An above-knee leg holds its liner by a pin, and a sprung plunger with a push button releases it. We need the piece that keeps the plunger in and stops the button being pressed by accident. The wearer must be able to take it out by hand to clean the lock.

Distances run outward along the button's axis, from the liner pin's axis:

- The anchor has a threaded bore, M14 × 1, from 18.5 to its flat face at 28.5 mm.
- The plunger's shoulder, 12.85 mm across, must stop at 20 mm. A spring presses it outward with 15 N.
- The button, 9.8 mm across, ends at 43 mm and moves 2 mm inward.
- The socket's wall has a 20.8 mm hole, and its outside lies at about 38 mm.

Sweat and lint reach it daily. 1,500 a year.

It is one turned piece, drawn in 303 stainless, which cuts cleanly from bar. But the sulphur that makes it do so also lets the salt in sweat pit it. Before it is made, the steel must change to 316L, which stands sweat; it turns more slowly, which matters little at 1,500 a year.

The M14 × 1 end runs from 28.5 down to 20 mm, so its end face is the plunger's stop. A 1.5 mm relief behind the thread lets the head seat flat on the anchor. That leaves a 1.3 mm wall round the bore, ample for 15 N.

The 10 mm bore clears the button by 0.1 mm a side. The head is 20 mm across, passes the socket's hole with 0.4 mm all round, and is knurled for the fingers.

It ends at 44 mm, 1 mm beyond the button, so a flat surface cannot press the lock open. A fingertip still can, because the end is cupped 16 mm wide and 4.5 mm deep. The button stands 3.5 mm above the cup's floor, and still 1.5 mm when fully pressed.

The model, in build123d:

```python
"""Lock guard. Screwed in through the socket's wall, it keeps the plunger in and stands round its button."""

import math
from build123d import *

LEAD = 0.5  # lead-in of bores and shaft ends
ANCHOR_FLAT = 28.5
PLUNGER_SHOULDER = 20
BUTTON_D = 10
GUARD_THREAD, GUARD_D, GUARD_END, GUARD_CUP_D, GUARD_CUP = 14, 20, 44, 16, 4.5


def tan(degrees):
    return math.tan(math.radians(degrees))


UP = Rot(0, 0, 0)
CUT = Mode.SUBTRACT


def barrel(d, z0, z1, at=UP, mode=Mode.ADD):
    """A cylinder from z0 to z1 along the z of a place."""
    with Locations(at * Pos(0, 0, (z0 + z1) / 2)):
        Cylinder(d / 2, abs(z1 - z0), mode=mode)


def taper(d0, d1, z0, z1, at=UP, mode=Mode.ADD):
    """A cone from d0 at z0 up to d1 at z1."""
    with Locations(at * Pos(0, 0, (z0 + z1) / 2)):
        Cone(d0 / 2, d1 / 2, z1 - z0, mode=mode)


def shaft(d, z0, z1, low=0.0, high=0.0):
    """A turned step, with chamfers at its low and high end."""
    corners = [(0, z0), (d / 2 - low, z0), (d / 2, z0 + low), (d / 2, z1 - high), (d / 2 - high, z1), (0, z1)]
    revolve(outline(Plane.XZ, *dict.fromkeys(corners)), Axis.Z)


def groove(d, z0, z1):
    """A groove turned down to d."""
    revolve(outline(Plane.XZ, (d / 2, z0), (d / 2 + 10, z0), (d / 2 + 10, z1), (d / 2, z1)), Axis.Z, mode=CUT)


def drilled(at, d, depth, point=140, lead=0.0):
    """A hole into the face at a place, with the drill's point beyond its depth and a lead-in at its mouth."""
    barrel(d, -depth, 0, at, CUT)
    if point < 180:
        taper(0, d, -depth - d / 2 / tan(point / 2), -depth, at, CUT)
    if lead:
        taper(d, d + 2 * lead, -lead, 0, at, CUT)


def outline(plane, *corners):
    """A closed sketch. A corner (u, v, r) is rounded; ("arc", u, v) between two corners is a point of the arc that joins them."""
    with BuildSketch(plane) as sketch:
        with BuildLine():
            ring = [*corners, corners[0]]
            for k, here in enumerate(corners):
                if here[0] == "arc":
                    ThreePointArc(ring[k - 1][:2], here[1:], ring[k + 1][:2])
                elif ring[k + 1][0] != "arc":
                    Line(here[:2], ring[k + 1][:2])
        make_face()
        for u, v, r in (c for c in corners if len(c) == 3 and c[0] != "arc"):
            fillet(sketch.vertices().sort_by_distance((u, v, 0))[0], r)
    return sketch.sketch


with BuildPart() as guard:
    shaft(GUARD_THREAD, PLUNGER_SHOULDER, ANCHOR_FLAT, low=0.7)
    groove(GUARD_THREAD - 1.4, ANCHOR_FLAT - 1.5, ANCHOR_FLAT)
    shaft(GUARD_D, ANCHOR_FLAT, GUARD_END, high=LEAD)  # knurled
    barrel(BUTTON_D, PLUNGER_SHOULDER, GUARD_END, mode=CUT)
    drilled(Pos(0, 0, GUARD_END), GUARD_CUP_D, GUARD_CUP, 180, LEAD)

result = guard.part
```
